Design the small gear on the motor of a toy drone's rotor drive. Each craft has four, so 240,000 a year.

Measure from the motor's front face, along its shaft. The shaft is 1.00 mm across and ends at 4.05 mm; eight fine ridges, 1.06 mm over their crests, run from 1.5 to 3.7 mm. A boss on the motor, 2.8 mm across, ends at 0.5 mm.

The gear drives a 66-tooth crown gear at 6 to 1, module 0.3, 20 degree pressure angle. The rotor axis crosses the shaft's axis squarely at 12.6 mm. The crown's teeth cover 1.5 to 3.2 mm; their tips are 1.48 mm and their roots 2.16 mm from the shaft's axis. The crown carries the backlash. Its ribs start at 4.4 mm.

Peak torque is 1.7 mN m and top speed 43,200 rpm. The motor runs warm, at an estimated 70 °C.

Six to one against 66 teeth means 11 teeth, few enough to be undercut. A profile shift of 0.3 module removes most of that and gives a tip radius of 2.04 mm, 0.12 mm short of the crown's roots.

I mould it in PA6. A cut metal gear would need its teeth machined 240,000 times a year, and the load does not ask for it: 1.7 mN m at a 1.65 mm pitch radius is 1 N, or about 10 MPa at the root of a tooth loaded over 1.7 mm.

The gear is 3 mm long and sits from 0.8 to 3.8 mm. That covers the crown's teeth with at least 0.6 mm to spare at each end, clears the motor's boss and stays short of the ribs. The 0.97 mm bore presses on the shaft, and the ridges bite into it. A cone 1.5 mm wide at the mouth leads the shaft in. Between bore and tooth root 0.88 mm of nylon remains to carry the press.

CAD program (CadQuery, mm):

```python
"""Pinion, with the shaft's axis on z. z = 0 is its motor end, with the bore's mouth, 0.8 mm in front of the motor's face."""

import math
import cadquery as cq

MODULE = 0.3
PINION_TEETH = 11
SHIFT = 0.3
PINION_L = 3
PINION_BORE = 0.97
PINION_MOUTH_D = 1.5
PINION_TIP_R = MODULE * (PINION_TEETH / 2 + 1 + SHIFT)


def tan(degrees):
    return math.tan(math.radians(degrees))


def polar(r, degrees):
    return r * math.cos(math.radians(degrees)), r * math.sin(math.radians(degrees))


def pinion_half_angle(r):
    """Half the angle that a pinion's tooth takes up at radius r: a 20 degree involute."""
    base = MODULE * PINION_TEETH / 2 * math.cos(math.radians(20))
    pressure = math.acos(min(base / r, 1))
    return (math.pi / 2 + 2 * SHIFT * tan(20)) / PINION_TEETH + tan(20) - math.radians(20) - math.tan(pressure) + pressure


def flank(tooth, r, side):
    return polar(r, 360 * tooth / PINION_TEETH + side * math.degrees(pinion_half_angle(r)))


base, root = MODULE * PINION_TEETH / 2 * math.cos(math.radians(20)), PINION_TIP_R - 2.25 * MODULE
middle = (base + PINION_TIP_R) / 2

profile = cq.Workplane("XY").moveTo(*flank(0, root, -1))
for tooth in range(PINION_TEETH):
    profile = (
        profile.lineTo(*flank(tooth, base, -1))
        .threePointArc(flank(tooth, middle, -1), flank(tooth, PINION_TIP_R, -1))
        .lineTo(*flank(tooth, PINION_TIP_R, 1))
        .threePointArc(flank(tooth, middle, 1), flank(tooth, base, 1))
        .lineTo(*flank(tooth, root, 1))
    )
    if tooth < PINION_TEETH - 1:
        profile = profile.lineTo(*flank(tooth + 1, root, -1))

pinion = (
    profile.close()
    .extrude(PINION_L)
    .faces("<Z")
    .workplane(origin=(0, 0, 0))
    .cskHole(PINION_BORE, PINION_MOUTH_D, 90)
)

result = pinion
```
